A 132 g phone stand, carrying a phone of up to 200 g, needs a sole that keeps its foot from sliding on a table while a motor turns the body with 0.02 N m, and that also bears on a tripod's head. It fills a ring-shaped recess under the foot, 15.8 to 64.6 mm in diameter, whose edges stand 0.5 mm below its floor; in the middle a brass tripod socket, 12 mm across, reaches 1.3 mm below that floor and must stay just clear of the table. Four round collars of 6.6 mm, at 16.1 mm to either side of the centre and 24.7 mm before and behind it, surround screwdriver holes that must stay open, and 30,000 are needed a year.

The sole must grip, stand proud of the socket and leave four holes free. All of that is a flat outline, so I die-cut it from adhesive-backed EPDM sheet, with no mould to pay for. At 1.5 mm thick it puts the socket's face 0.2 mm above the table, and the foot's edges 1 mm above it.

The outside is 64.4 mm across and the hole 16 mm, each 0.1 mm a side clear of the recess. I keep the hole that small so that a small tripod head also bears on rubber close round its screw. At 3.3 N of weight, a friction of 0.5 and a mean radius of 22.5 mm, the sole resists 37 N mm, against the 20 asked.

Four notches, 7 mm wide, run in from the edge and end in half rounds about the screw holes. They fit round the collars, which also set the sole's angle as it is stuck on. The notches' outer corners are rounded by 0.8 mm.

CAD program (build123d, mm):

```python
"""Pad: the sole, centred on the foot's axis. Its underside, on the table, is at z = 0; its glued face, on the recess's floor, is at z = 1.5."""

import math
from build123d import *

LOW_DECK, HIGH_DECK = 31.2, 45.5
WALL = 2
PLAY = 0.1  # here only the margin for picking the notches' outer corners
BODY_SCREW_R, BODY_SCREW_ANGLE, BODY_BOSS_L = 29.5, 33, 10.5  # degrees from the middle plane
PAD_T, PAD_R, PAD_HOLE_R, PAD_NOTCH_W = 1.5, 32.2, 8, 7  # any tripod head bears on rubber close round the socket, so its screw doesn't dish the foot


def sin(degrees):
    return math.sin(math.radians(degrees))


def cos(degrees):
    return math.cos(math.radians(degrees))


LOW_CEILING, HIGH_CEILING = LOW_DECK - WALL, HIGH_DECK - WALL
BODY_SCREWS = [(side * BODY_SCREW_R * sin(BODY_SCREW_ANGLE), end * BODY_SCREW_R * cos(BODY_SCREW_ANGLE), ceiling - BODY_BOSS_L)
               for end, ceiling in ((-1, LOW_CEILING), (1, HIGH_CEILING)) for side in (-1, 1)]  # x, y and a height that the sole doesn't use


def pad_outline():
    """Notched, so that the body screws can be reached with the pad in place."""
    with BuildSketch() as outline:
        Circle(PAD_R)
        for x, y, _ in BODY_SCREWS:
            with PolarLocations(BODY_SCREW_R + PAD_NOTCH_W / 2, 1, math.degrees(math.atan2(y, x))):
                SlotCenterToCenter(PAD_NOTCH_W, PAD_NOTCH_W, mode=Mode.SUBTRACT)
        fillet(outline.vertices().filter_by(lambda v: abs(v.Y) > 1 and math.hypot(v.X, v.Y) > PAD_R - PLAY), 0.8)
    return outline.sketch


with BuildPart() as pad:
    extrude(pad_outline(), amount=PAD_T)
    Hole(PAD_HOLE_R)

result = pad.part
```
